We need the seal between the moving piston and the fixed shaft of a 10 µL micropipette. Any leak lets the liquid drop out of the tip.

- The piston is polished steel, 1.012 mm across, with its end tapered to 0.7 mm. It enters from above and strokes 15.2 mm. The measured air is below.
- The seal sits in a 3.6 mm bore, on a shoulder with a 2 mm hole.
- A plastic retainer presses on it from above with 1.2 to 2.4 N. The retainer's end face is 2.6 mm above the shoulder, 3.3 mm across, with a 1.24 mm hole.
- The return spring has only 1.2 N to lift the piston, so drag should stay near 0.4 N.
- Silicone grease is applied, and users remove the seal for cleaning.
- It is autoclaved in place at 121 °C.
- Volume: 20,000 a year.

One piece has to seal twice: firmly against the bore, where nothing moves, and lightly on the piston. I compression mould it in FKM, a rubber for 121 °C. The mould's halves meet away from both sealing bands, so flash can't make a leak there.

The outer ring is 3.9 mm across in a 3.6 mm bore, squeezed 0.15 mm a side. It is 2.6 mm tall, to meet the retainer.

The lip is a cone 0.3 mm thick, sloping down and inward to a 0.86 mm hole. The piston stretches it by 0.08 mm a side. A lip this thin should drag with at most 0.4 N, an estimate to be measured, against the spring's 1.2 N. Because it points down, the entering piston opens it instead of folding it back.

A groove 1.6 mm deep parts lip from ring, so the ring's squeeze hardly reaches the sealing edge. The edge hangs 0.3 mm above the shoulder and touches only the piston.

The model, in CadQuery:

```python
"""Lip seal. Drawn free. The long, thin lip is greased with silicone and grips with 0.4 N, however tight the ring sits in the shaft."""

import cadquery as cq

SEAL_H = 2.6
SEAL_R = 1.8
LIP_R = 0.43
LIP_Z = 0.3


seal = (
    cq.Workplane("XZ")
    .polyline([
        (LIP_R, LIP_Z),
        (LIP_R + 0.25, LIP_Z),
        (1.1, 1.6),
        (1.25, 0),
        (SEAL_R + 0.15, 0),
        (SEAL_R + 0.15, SEAL_H),
        (0.95, SEAL_H),
        (0.88, 1.9),
        (LIP_R, LIP_Z + 0.2),
    ])
    .close()
    .revolve(360, (0, 0, 0), (0, 1, 0))
)

result = seal
```
